This cover forms the upper rear of a spraying drone's nose and carries three sensors above it. Use the middle of the front frame's web as datum, y rearward. The hood stands on the frame's top, which is 39 mm up at the web and rises 1° rearward; M4 threads lie square to it at x ±92, y 16 and 66. A radar of 87 mm and 400 g sits at y -42, height 98, on three M3 screws of a 60 mm circle, with its lead below the centre. Two satellite antennas, 42 mm across with M8 studs, stand at x ±137, y 0, height 96. The removable front cover meets it along a plane from y -33, height 39, to y -92, height 98. It faces sun, hosing and up to 3.7 g in flight; 20,000 are needed yearly.

Sunlight and a visible surface point to ASA, injection-moulded with a 2.2 mm shell. The tool opens upward, so everything the hood carries is shaped along that direction.

The radar weighs 0.4 x 9.81 x 3.7 = 15 N at worst, a small load, but a tall sensor shakes a thin roof. The roof is therefore 3.2 mm thick under it, with an 18 mm hole for the lead.

The antennas stand on hollow masts that taper from 42.6 to 41 mm and grow out of the shell, which saves separate brackets.

Four deep wells let a long driver reach the frame's screws from above, after the sensors are on. Their floors are 3 mm thick, so the screws clamp plastic directly against the frame and don't bend the roof.

The front edge follows the cover's plane with a 0.3 mm gap. Adhesive-coated screws would crack ASA, so nylon-patch screws are used.

The model, in build123d:

```python
"""Nose hood."""

import math
from functools import cache
from build123d import *

DRAFT = 1.0
CLEAR = {3: 3.4, 4: 4.5, 5: 5.5, 6: 6.6, 8: 8.5}
BOTH = (1, -1)
FRAME_HALF_HEIGHT = 39
TOP_RIB_X = 92  # tapped ribs under the frame's top wall
SHELL = 2.2
BROW_INNER, BROW_OUTER, JAW = (88, -131, 36), (142, -78, 36), (141, -76, -18)
NOSE_TOP = 98
CHEEK = (BROW_INNER, BROW_OUTER, JAW)
FOREHEAD = ((0, -192, 20), (34, -192, 20), (0, -140, 62))
CROWN = ((0, -140, 62), (60, -140, 62), (0, -90, NOSE_TOP))
ROOF = ((0, 0, NOSE_TOP), (70, 0, NOSE_TOP), (0, -90, NOSE_TOP))
BLUNT = ((0, -180, 20), (30, -180, 20), (0, -172, -41))
NOSE_BODIES = [  # a point inside, then the facets
    ((0, -40, 20), [CHEEK, FOREHEAD, CROWN, ROOF, BLUNT,
                    (BROW_INNER, BROW_OUTER, (100, -52, 90)),
                    (BROW_OUTER, JAW, (166, -36, 36)),
                    (BROW_OUTER, (166, -36, 30), (160, -22, 62)),
                    ((171, 0, 36), (171, 80, 36), (165, 0, 65)),
                    ((165, 0, 65), (165, 80, 65), (112, 0, 91)),
                    ((112, 0, 91), (112, 80, 91), (72, 0, NOSE_TOP)),
                    (JAW, (95, -121, -26), (106, -55, -47)),
                    ((166, 0, -27), (106, 0, -49), (106, -55, -47)),
                    ((0, 0, -49), (106, 0, -49), (0, -55, -47)),
                    ((0, 90, 40), (100, 90, 40), (0, 84, 80)),
                    ((0, 84, 80), (100, 84, 80), (0, 50, NOSE_TOP))]),
    ((0, -110, 30), [CHEEK, FOREHEAD, CROWN, ROOF, BLUNT,
                     (BROW_INNER, (68, -151, 53), (70, -105, 80)),
                     ((0, 0, 0), (50, 0, 0), (0, -50, 0)), ((0, -60, 0), (50, -60, 0), (0, -62, 50)),
                     ((96, -120, 36), (96, -60, 36), (66, -60, NOSE_TOP))]),
    ((0, -150, 0), [FOREHEAD, CROWN,
                    ((0, -192, 20), (34, -192, 20), (0, -184, -41)),
                    ((34, -192, 20), (44, -184, -41), (50, -160, 20)),
                    ((0, -184, -41), (44, -184, -41), (0, -150, -62)),
                    ((0, -150, -62), (40, -150, -62), (0, -110, -64)),
                    ((44, -184, -41), (36, -150, -62), (56, -160, -36)),
                    ((0, -112, 0), (50, -112, 0), (0, -112, 50))]),
    ((0, -80, -40), [((0, 0, -70), (63, 0, -70), (0, -125, -67)),
                     ((63, 0, -70), (108, 0, -46), (60, -125, -67)),
                     ((0, -156, -34), (60, -156, -34), (0, -136, -67)),
                     ((62, -148, -36), (60, -136, -67), (104, -60, -44)),
                     ((0, 0, -20), (50, 0, -20), (0, -50, -20)), ((0, 20, 0), (50, 20, 0), (0, 20, 50))])]
NOSE_SEAM = ((0, -33, 39), (0, -92, NOSE_TOP))
NOSE_GAP = 0.3
RADAR_AT = (0, -42, NOSE_TOP)
RADAR_SCREW_R = 30
RADAR_ROOF = 3.2
MAST_AT, MAST_D = (137, 0, 96), 41
HOOD_SCREWS = [(x, y) for x in (TOP_RIB_X, -TOP_RIB_X) for y in (16, 66)]


def point(frame, *xyz):
    """A point of a frame, in the coordinates in which that frame stands."""
    return (frame * Pos(*xyz)).position


def way(frame, *xyz):
    return point(frame, *xyz) - frame.position


def polar(r, degrees):
    return r * math.cos(math.radians(degrees)), r * math.sin(math.radians(degrees))


FRAME_TOP = Pos(0, 0, FRAME_HALF_HEIGHT) * Rot(DRAFT, 0, 0)
DOWN = (0, 0, -1)


def rect(x0, x1, y0, y1, r=0):
    with BuildSketch() as sketch:
        with Locations(((x0 + x1) / 2, (y0 + y1) / 2)):
            RectangleRounded(abs(x1 - x0), abs(y1 - y0), r) if r else Rectangle(abs(x1 - x0), abs(y1 - y0))
    return sketch.sketch


def disc(d, at=(0, 0)):
    with BuildSketch() as sketch:
        with Locations(at):
            Circle(d / 2)
    return sketch.sketch


def prism(sketch, z0, z1, draft=0, at=Plane.XY):
    """A sketch extruded from z0 to z1 of a plane, narrowing by draft on the way."""
    solid = Solid.extrude(sketch.face(), (0, 0, z1 - z0))
    if draft:
        solid = solid.draft(solid.faces().sort_by(Axis.Z)[1:-1], Plane((0, 0, 0), z_dir=(0, 0, z1 - z0)), draft)
    return (at.location if isinstance(at, Plane) else at) * Pos(0, 0, z0) * solid


def pad(sketch, z0, z1, draft=0, at=Plane.XY, mode=Mode.ADD):
    add(prism(sketch, z0, z1, draft, at), mode=mode)


def pocket(sketch, z0, z1, draft=0, at=Plane.XY):
    pad(sketch, z0, z1, draft, at, Mode.SUBTRACT)


def faceted(planes):
    """The solid that lies behind all these planes."""
    solid = Solid.make_box(1000, 1000, 1000, Plane((-500, -500, -500)))
    for plane in planes:
        solid = solid.split(plane, keep=Keep.BOTTOM)
    return solid


def facing(frame, at, out):
    """A plane given in a frame."""
    return Plane(point(frame, *at), z_dir=way(frame, *out))


@cache
def nose_skin(wall=0.0):
    """The whole nose as one solid, or the room in it."""
    with BuildPart() as skin:
        for inside, facets in NOSE_BODIES:
            planes = []
            for corners in facets:
                a, b, c = map(Vector, corners)
                out = (b - a).cross(c - a).normalized()
                out *= math.copysign(1, out.dot(a - Vector(inside)))
                planes += [Plane((k * a.X, a.Y, a.Z), z_dir=(k * out.X, out.Y, out.Z)).offset(-wall) for k in (BOTH if abs(out.X) > 1e-6 else (1,))]
            add(faceted(planes))
    return skin.part


SEAM = Plane(NOSE_SEAM[0], z_dir=(Vector(NOSE_SEAM[1]) - Vector(NOSE_SEAM[0])).cross(Vector(1, 0, 0)))


def hood_body(wall=0.0):
    """The hood with its two masts and four screw wells, or the room in it."""
    with BuildPart() as hood:
        add(nose_skin(wall))
        for k in BOTH:
            pad(disc(MAST_D + 1.6 - 2 * wall, (k * MAST_AT[0], MAST_AT[1])), 52, MAST_AT[2] - wall, DRAFT)
        for at in HOOD_SCREWS:
            pocket(disc(14 + 2 * wall, at), 62, -1 if wall else 3, 2, FRAME_TOP)
    return hood.part


def hood_side():
    return faceted([SEAM.offset(NOSE_GAP).reverse(), facing(FRAME_TOP, (0, 0, 0), DOWN)])


RADAR_SCREWS = [polar(RADAR_SCREW_R, a) for a in (30, 150, 270)]

with BuildPart() as hood:
    add(hood_body())
    add(hood_body(SHELL), mode=Mode.SUBTRACT)
    add(prism(rect(-70, 70, -88, 46, 6), NOSE_TOP - 1, NOSE_TOP - RADAR_ROOF, 30) & nose_skin(SHELL / 2))
    add(hood_side(), mode=Mode.INTERSECT)
    for at in HOOD_SCREWS:
        pocket(disc(CLEAR[4] + 0.4, at), -1, 4, 2, FRAME_TOP)
    for d, at in [(18, (0, 0)), *[(CLEAR[3], at) for at in RADAR_SCREWS]]:
        pocket(disc(d + 0.1, at), -RADAR_ROOF - 0.5, 1, DRAFT, Pos(*RADAR_AT))
    for k in BOTH:
        pocket(disc(CLEAR[8], (k * MAST_AT[0], MAST_AT[1])), MAST_AT[2] - 3, MAST_AT[2] + 1, DRAFT)

result = hood.part
```
